Two wheels run one behind the other in a swinging frame, each on its own fixed axle. The axles must not turn with their wheels, nor while their bearing nuts are set. One piece between the axle heads shall hold both.

- Axles are 340 apart, at the same height.
- Each head is 64 in diameter and 10 thick, outside a flat steel frame plate. It has one upright flat, 27 from its axis, and the two flats face each other.
- Turning load: bearing and seal drag; allow 20 Nm an axle.
- Axles must push in and draw out lengthwise with this piece in place.
- Nothing may stand out further than the heads.
- 24 a year.

The flats are 340 - 2 x 27 = 286 mm apart. A bar 285 long between them stops both axles at once, with 0.5 mm of play at each end, so the axles still slide past it. That play lets a head turn by about 2°, which harms nothing.

I saw the bar from 30 x 10 mm flat stock in S355 and weld it to the frame plate. Its 10 mm thickness matches the heads, so it does not stand out. The flats are 34 mm high on a 64 mm head, and a 30 mm bar covers nearly all of that.

At 20 Nm the bar's corner takes 20/0.015 = 1.3 kN, little for a welded bar. Separate screwed plates would do the same, but they could be left off after a wheel change; this one cannot. It needs no holes.

The part in OpenSCAD (millimetres):

```openscad
// Axle keeper.

$fn = 96;

TANDEM = 170;
// a flat on each head lies against a welded bar, which keeps the axle from turning
AXLE_HEAD = 10;
AXLE_FLAT = 27;
AXLE_KEEPER_H = 30;

module axle_keeper() {
    half = TANDEM - AXLE_FLAT - 0.5;
    translate([-half, -AXLE_KEEPER_H / 2, 0])
        cube([2 * half, AXLE_KEEPER_H, AXLE_HEAD]);
}

axle_keeper();
```
